Job: close the oil-filled gear case of a wheel drive on the side that bolts to the vehicle's frame, and carry three shafts' ends. Datum: wheel axis on the frame's face; x to the motor, y up, z into the case; mm.

- Case opening: 573 x 320, corners 18, middle x 143.5, floor at z 25; M12 threads at -126/±72, ±45/±144, 240/±141, 335/±141, 414/±141.
- Wheel's inner bearing: 180 outside, seated to z 34, shoulder 162; 64 kN, and 75 kN of thrust towards the gears. Its cap: six M8 on 204.
- Idler pin: 40 at x 214, from z 12; 36 kN peak at this end.
- Gears from z 45; from z 43 at x 350.
- Reducer at x 350: pilot 130, four M10 on 180, 1.7 kN m peak.
- M20 screws pass at ±116/±128 and 195/-128.
- Dowels of 20, fixed in the case at 165/141 and -78/-140; their spacing varies by ±0.1. Covers must interchange.
- No oil may leak. 240 yearly.

The cover is milled from 45 plate of S355 and is 25 thick beside its bosses, with 0.3 of play all round in the case's opening. Flange sealant on the opening's floor seals the joint. Two bosses rise to z 40, 5 short of the gears. The one at the axle, 200 across, gives the bearing a seat 34 deep: 64 kN / (180 x 34) = 10 MPa. The shoulder, 6 thick, takes the thrust: 75 kN / (pi x 180 x 6) = 22 MPa in shear. The one at the idler is 66 across and holds 28 of the pin: 36 kN / (40 x 28) = 32 MPa. That bore is blind, so it cannot leak.

The reducer's threads are blind too, drilled 21 deep. The M12 heads are sunk 13 into the frame side, so the cover lies flat on the frame.

Two round dowel holes would jam when the spacing is off by 0.1. The upper hole is therefore round, 20.03. The lower is a slot, 20.05 x 21, that points at the upper one and leaves about 0.5 each way along that line.

The model, in FreeCAD:

```python
"""Case cover."""

import FreeCAD as App
import Part
from FreeCAD import Vector
from math import atan2, cos, degrees, radians, sin, tan

SCREWS = {4: (0.7, 3.3, 4.5, 8, 7, 3), 5: (0.8, 4.2, 5.5, 10, 8.5, 4), 6: (1, 5, 6.6, 11, 10, 5), 8: (1.25, 6.8, 9, 15, 13, 6),
          10: (1.5, 8.5, 11, 18, 16, 8), 12: (1.75, 10.2, 13.5, 20, 18, 10), 16: (2, 14, 17.5, 26, 24, 14), 20: (2.5, 17.5, 22, 33, 30, 17)}
DRILL_POINT = 0.5 / tan(radians(59))  # length of a 118 degree point for each mm of diameter


def turned(outline):
    """The solid of a turned outline of (r, z) corners."""
    points = [Vector(r, 0, z) for r, z in outline]
    return Part.Face(Part.makePolygon(points + points[:1])).revolve(Vector(0, 0, 0), Vector(0, 0, 1), 360)


def placed(cutter, face, spots):
    """A copy of the cutter at each spot of the face."""
    return [cutter.transformed((face * App.Placement(Vector(x, y, 0), App.Rotation())).toMatrix()) for x, y in spots]


def cleared(face, spots, screw, depth, sunk=0):
    d, head = SCREWS[screw][2:4]
    wall = [(0, 0), (head / 2, 0), (head / 2, -sunk), (d / 2, -sunk)] if sunk else [(0, 0), (d / 2, 0)]
    return placed(turned(wall + [(d / 2, -depth), (0, -depth)]), face, spots)


def tapped(face, spots, d, depth, deep=0):
    pitch, core = SCREWS[d][:2]
    deep = deep or depth + round(3 * pitch)
    wall = [(0, 0), (d / 2, 0), (d / 2, -depth), (core / 2, -depth), (core / 2, -deep), (0, -deep - core * DRILL_POINT)]
    return placed(turned(wall), face, spots)


def top(z):
    return App.Placement(Vector(0, 0, z), App.Rotation())


def under(z):
    """A face that looks down; its spots keep their x and have their y reversed (see flipped)."""
    return App.Placement(Vector(0, 0, z), App.Rotation(Vector(1, 0, 0), 180))


def flipped(spots):
    return [(x, -y) for x, y in spots]


def polar(r, angle):
    return (r * cos(radians(angle)), r * sin(radians(angle)))


def circle_of(count, pcd, start=0):
    return [polar(pcd / 2, start + 360 * k / count) for k in range(count)]


def both(*spots):
    """Each spot and its mirror image across the x axis."""
    return [(x, side * y) for x, y in spots for side in (1, -1)]


def slot_wire(length, width, z):
    """A slot outline along x, of this overall length."""
    a, r = (length - width) / 2, width / 2
    return Part.Wire([
        Part.LineSegment(Vector(-a, -r, z), Vector(a, -r, z)).toShape(),
        Part.Arc(Vector(a, -r, z), Vector(a + r, 0, z), Vector(a, r, z)).toShape(),
        Part.LineSegment(Vector(a, r, z), Vector(-a, r, z)).toShape(),
        Part.Arc(Vector(-a, r, z), Vector(-a - r, 0, z), Vector(-a, -r, z)).toShape(),
    ])


def slot_cutter(length, width, depth, lead, direction):
    """The room of one slot with its lead-in."""
    floor = slot_wire(length, width, -lead)
    mouth = Part.makeLoft([slot_wire(length + 2 * lead, width + 2 * lead, 0), floor], True, True)
    slot = Part.Face(floor).extrude(Vector(0, 0, lead - depth))
    return mouth.fuse(slot).rotated(Vector(0, 0, 0), Vector(0, 0, 1), direction)


MODULE = 4
PINION_TEETH = 21
IDLER_TEETH = 47
GEAR_TEETH = 60
IDLER_X = MODULE * (GEAR_TEETH + IDLER_TEETH) / 2
MOTOR_X = IDLER_X + MODULE * (IDLER_TEETH + PINION_TEETH) / 2
CASE_H = 340
CASE_SHORT = 153
CASE_LONG = 440
CASE_RIM = 10
COVER_T = 25
COVER_BOSS_Z = 40
COVER_R = 18
COVER_PLAY = 0.3
INNER_BEARING, INNER_BEARING_Z = (100, 180, 49, 39, 46), 34  # 32220; it carries 64 kN and 75 kN of thrust
IDLER_BEARING = (40, 80, 23)  # NJ 2208
INNER_SHOULDER_D = 162
TIGHT = 0.045
REDUCER_PILOT_D = 130
COVER_BOSSES = [((0, 0), 200), ((IDLER_X, 0), 66)]
IDLER_PIN_Z = 12
CASE_BOLT_SPOTS = [*both((-116, 128), (116, 128)), (195, -128)]  # M20
COVER_SCREW_SPOTS = both((-126, 72), (-45, 144), (45, 144), (240, 141), (335, 141), (414, 141))  # M12
DOWEL_SPOTS = [(165, 141), (-78, -140)]
DOWEL_D = 20
DOWEL_LEAD = 0.5
DOWEL_SLIP_D, DOWEL_SLOT_W, DOWEL_SLOT_L = DOWEL_D + 0.03, DOWEL_D + 0.05, 21  # an ISO 2338 m6 dowel is pressed into one piece, and slips into a hole or slot in the next
AXLE_CAP_SPOTS = circle_of(6, 204)
REDUCER_SPOTS = circle_of(4, 180, 45)


def dowel_seats(face, depth):
    """A hole for the first case dowel, and for the second a slot that points at the first."""
    r = DOWEL_SLIP_D / 2
    hole = turned([(0, 0), (r + DOWEL_LEAD, 0), (r, -DOWEL_LEAD), (r, -depth), (0, -depth)])
    (x0, y0), (x1, y1) = DOWEL_SPOTS
    slot = slot_cutter(DOWEL_SLOT_L, DOWEL_SLOT_W, depth, DOWEL_LEAD, degrees(atan2(y0 - y1, x0 - x1)))
    return placed(hole, face, DOWEL_SPOTS[:1]) + placed(slot, face, DOWEL_SPOTS[1:])


COVER_BOLTS = cleared(top(COVER_T), CASE_BOLT_SPOTS, 20, COVER_T)
COVER_SCREWS = cleared(under(0), flipped(COVER_SCREW_SPOTS), 12, COVER_T, 13)
COVER_DOWEL_SEATS = dowel_seats(top(COVER_T), COVER_T)
COVER_REDUCER_THREADS = tapped(under(0), [(MOTOR_X + x, y) for x, y in REDUCER_SPOTS], 10, 18.5, 21)  # blind, so that they hold the oil in
COVER_CAP_THREADS = tapped(under(0), AXLE_CAP_SPOTS, 8, 16)


def case_plate(inset, radius, thickness):
    length, width = CASE_LONG + CASE_SHORT - 2 * inset, CASE_H - 2 * inset
    plate = Part.makeBox(length, width, thickness, Vector((CASE_LONG - CASE_SHORT - length) / 2, -width / 2, 0))
    return plate.makeFillet(radius, [e for e in plate.Edges if e.BoundBox.ZLength > thickness / 2])


def bore(*steps):
    """The section of a stepped bore: (diameter, z from, z to, lead-in at z from) from the mouth inward."""
    wall = []
    for d, z0, z1, lead in steps:
        wall += [(d / 2 + lead, z0), (d / 2, z0 + (lead if z1 > z0 else -lead)), (d / 2, z1)]
    return [(0, steps[0][1]), *dict.fromkeys(wall), (0, steps[-1][2])]


COVER_BORES = [((0, 0), [(INNER_BEARING[1] - TIGHT, 0, INNER_BEARING_Z, 1), (INNER_SHOULDER_D, INNER_BEARING_Z, COVER_BOSS_Z, 0)]),
               ((IDLER_X, 0), [(IDLER_BEARING[0], COVER_BOSS_Z, IDLER_PIN_Z - 2, 1)]),
               ((MOTOR_X, 0), [(REDUCER_PILOT_D, 0, COVER_T, 1)])]

cover = case_plate(CASE_RIM + COVER_PLAY, COVER_R, COVER_T)
for (x, y), d in COVER_BOSSES:
    cover = cover.fuse(Part.makeCylinder(d / 2, COVER_BOSS_Z - COVER_T, Vector(x, y, COVER_T)))
cover = cover.removeSplitter()
for (x, y), steps in COVER_BORES:
    cover = cover.cut(turned(bore(*steps)).translated(Vector(x, y, 0)))
for cutter in COVER_BOLTS + COVER_SCREWS + COVER_DOWEL_SEATS + COVER_REDUCER_THREADS + COVER_CAP_THREADS:
    cover = cover.cut(cutter)

result = cover.removeSplitter()
Part.show(result)
```
